- Clamps the outer ring of a robot's elbow reducer into the inner arm, and covers the joint.
- Datum: the elbow axis and the upper face of that outer ring.
- Outer ring: 90 mm across, standing 2.5 mm out of the arm; twelve M3 screws on an 84 mm circle, the first at 15°, pass through it into the arm.
- A 70 mm part turns in the middle.
- Outside, a lug on the turning arm passes 49 mm from the axis.
- Peak torque 56 N m; tilting moment about 45 N m at rest, and about 210 N m when the arm's lifting drive gives its peak thrust of 720 N, 275 mm from the axis.
- Visible, in a cleanroom; 1,000 a year.

Torque asks little of the screws: 56 / 0.042 / 12 = 111 N each. Tilting adds up to 4 × 210 / (12 × 0.084) = 833 N of pull. Drawn to about 2,000 N each, the screws still keep the joint shut. A 3 mm aluminium ring under their heads is enough, turned from 6061 bar and chromed because it shows.

The bore is 72 mm, 1 mm clear of the turning part all round. Outside, 94 mm leaves 2 mm to the passing lug.

A thin skirt reaches 2 mm down over the reducer's 90 mm rim. It centres the ring and hides the joint. It stops 0.5 mm above the arm, so the screws clamp the reducer and the ring never bottoms on the casting. The twelve holes are 3.4 mm.

CAD program (OpenSCAD, mm):

```openscad
// J2 ring.

$fn = 96;

EDGE = 0.5;  // lead-in chamfers and broken edges
CLEAR_3 = 3.4;
eps = 0.01;

// Reducer, size 20
OD = 90;
SPLINE_D = 70;
OUTER_PCD = 84;

OUTER_SCREWS = 12;
COLLAR_D = 94;
COLLAR_T = 3;
COLLAR_SKIRT = 2;

// A point on the way from a to b, at a distance c from a.
function toward(a, b, c) = a + (b - a) * c / norm(b - a);

function rz(corner) = [corner[0], corner[1]];

// An outline whose corners [r, z, c] are broken by c.
function chamfered(outline) =
    let (n = len(outline))
    [
        for (i = [0 : n - 1])
            let (
                corner = outline[i],
                before = rz(outline[(i + n - 1) % n]),
                after = rz(outline[(i + 1) % n])
            )
            each len(corner) == 3
                ? [toward(rz(corner), before, corner[2]), toward(rz(corner), after, corner[2])]
                : [corner]
    ];

// Revolves a closed outline [r, z] about the upright.
module turned(outline) {
    rotate_extrude($fn = 288)
        polygon(chamfered(outline));
}

module collar_holes() {
    for (k = [0 : OUTER_SCREWS - 1])
        rotate([0, 0, 15 + 360 * k / OUTER_SCREWS])
            translate([OUTER_PCD / 2, 0, -eps])
                cylinder(d = CLEAR_3, h = COLLAR_T + 2 * eps);
}

J2_RING_OUTLINE = [
    [SPLINE_D / 2 + 1, 0, EDGE],
    [OD / 2, 0],
    [OD / 2, -COLLAR_SKIRT, 0.3],
    [COLLAR_D / 2, -COLLAR_SKIRT, 0.3],
    [COLLAR_D / 2, COLLAR_T, EDGE],
    [SPLINE_D / 2 + 1, COLLAR_T, EDGE]
];

difference() {
    turned(J2_RING_OUTLINE);
    collar_holes();
}
```
